Between two steel plates of a toy's clockwork turns a level arbor at about 540 rpm with 2 N·mm. Depths count from the front plate's front face: that plate fills 0 to 0.5 mm and the rear one 10.5 to 11.1 mm, each with a 1.6 mm hole for this part. A steel wheel of 30 teeth, module 0.4, 20° pressure angle and −0.45 profile shift drives it; the wheel is 7.6 mm below and lies 9.2 to 9.7 mm deep. The part also carries a hub, 5.45 mm long with a 2.0 mm bore, whose rear face must stand at 6.35 mm. A crown wheel on that hub pushes the arbor forward, and its tooth depth depends on where the arbor stops. 50,000 a year, lightly oiled.

Centres of 7.6 mm call for eight leaves with the 30-tooth wheel. Arbor and pinion are one piece of free-cutting C360 brass, both pivots turned in one holding so they run true, then hobbed. Brass runs well in steel holes with a little oil.

The leaves run from 6.35 to 10.2 mm deep, so they cover the wheel with its end float, and their front face is the stop that sets the hub's position. A profile shift of +0.45 thickens the roots, which eight leaves would otherwise lose to undercut. They are 4.2 mm over the tips.

The shank in front is 2.02 mm, a heavy press in the 2.0 mm hub: push on the leaves' rear face, not on the thin pivot. Its front shoulder is drawn at 0.55 mm, only 0.05 mm from the plate, because the thrust closes that gap in running and the shoulder then sets the crown's depth. The rear shoulder has 0.1 mm. The pivots are 1.5 mm, with 0.1 mm of play, and stand 0.5 mm out of each plate with tapered tips for assembly.

The model, in CadQuery:

```python
"""Crown pinion, drawn upright: z is the depth from the front plate's front face."""

from math import acos, cos, degrees, pi, radians, sin, tan
import cadquery as cq

PRESSURE_ANGLE = 20
SPUR_MODULE, SPUR_SHIFT = 0.4, 0.45
PINION_TEETH = 8
PINION_D = 4.2
PINION_BACKLASH = 0.04
PLAY = 0.1  # running fits, on the diameter
FLOAT = 0.1
REAMED_TIGHT = 0.02
LEAD = 0.2  # chamfers on turned ends
FRAME_T = 0.6
SHEET = 0.5
FRAME_DEPTH = 11.1
WALL_Y = FRAME_DEPTH - FRAME_T
PIVOT_HOLE = 1.6
WHEEL_T = 0.5
PIVOT_D, PIVOT_OUT, SHOULDER_D, SHOULDER_L = PIVOT_HOLE - PLAY, 0.5, 2.1, 0.2
SHOULDER_REAR = WALL_Y - FLOAT
CROWN_SHOULDER = SHEET + FLOAT / 2  # the teeth push the crown forward: this shoulder sets their depth
CROWN_Y = 5.5
CROWN_HUB_BORE = 2.0
CROWN_SHANK = CROWN_HUB_BORE + REAMED_TIGHT
RIVET_L = 0.35
CROWN_PINION_Y = CROWN_Y + WHEEL_T + RIVET_L


def polar(r, angle):
    return (r * cos(radians(angle)), r * sin(radians(angle)))


def flank(module, teeth, shift, backlash, tip_r, root_r):
    """(radius, degrees from the tooth's middle) up one involute flank."""
    alpha, pitch_r = radians(PRESSURE_ANGLE), module * teeth / 2
    base_r = pitch_r * cos(alpha)
    at_base = (module * (pi / 2 + 2 * shift * tan(alpha)) - backlash) / 2 / pitch_r + tan(alpha) - alpha
    low = max(root_r, base_r)
    radii = [low, low + 0.45 * (tip_r - low), tip_r]
    points = [(r, degrees(at_base - tan(acos(base_r / r)) + acos(base_r / r))) for r in radii]
    return [(root_r, points[0][1])] * (low > root_r) + points


def gear(teeth, side):
    """A toothed outline with one tooth on +x."""
    pitch = 360 / teeth
    root_r, root_angle = side[0]
    outline = cq.Workplane("XY").moveTo(*polar(root_r, -root_angle))
    for k in range(teeth):
        middle = k * pitch
        up, down = ([polar(r, middle + way * a) for r, a in side] for way in (-1, 1))
        if len(side) > 3:
            outline = outline.lineTo(*up[1])
        outline = (
            outline.threePointArc(up[-2], up[-1])
            .threePointArc(polar(side[-1][0], middle), down[-1])
            .threePointArc(down[-2], down[-3])
        )
        if len(side) > 3:
            outline = outline.lineTo(*down[0])
        outline = outline.threePointArc(polar(root_r, middle + pitch / 2), polar(root_r, middle + pitch - root_angle))
    return outline.close()


def pinion_outline(module, teeth, shift, d):
    return gear(teeth, flank(module, teeth, shift, PINION_BACKLASH, d / 2, module * (teeth / 2 + shift - 1.25)))


def half_section(points):
    """The sketch of a turned piece, from (diameter, z) points."""
    return cq.Workplane("XZ").polyline([(d / 2, z) for d, z in points]).close()


def pivoted(middle):
    """An arbor's profile from tip to tip, with these (diameter, z) points from its front shoulder on."""
    front, rear = -PIVOT_OUT, FRAME_DEPTH + PIVOT_OUT
    return [(0, front), (PIVOT_D - 3 * LEAD, front), (PIVOT_D, front + 1.5 * LEAD), (PIVOT_D, middle[0][1]), *middle,
            (SHOULDER_D, SHOULDER_REAR), (PIVOT_D, SHOULDER_REAR), (PIVOT_D, rear - 1.5 * LEAD), (PIVOT_D - 3 * LEAD, rear), (0, rear)]


def crown_pinion_profile():
    shank, rear = CROWN_SHANK, SHOULDER_REAR - SHOULDER_L
    return pivoted([(shank - PLAY, CROWN_SHOULDER), (shank, CROWN_SHOULDER + LEAD), (shank, CROWN_PINION_Y), (PINION_D, CROWN_PINION_Y), (PINION_D, rear), (SHOULDER_D, rear)])


profile = crown_pinion_profile()
module = SPUR_MODULE
teeth = PINION_TEETH
shift = SPUR_SHIFT
d = PINION_D

toothed = pinion_outline(module, teeth, shift, d + 0.01).extrude(2 * FRAME_DEPTH, both=True)

result = half_section(profile).revolve(360, (0, 0, 0), (0, 1, 0)).intersect(toothed)
```
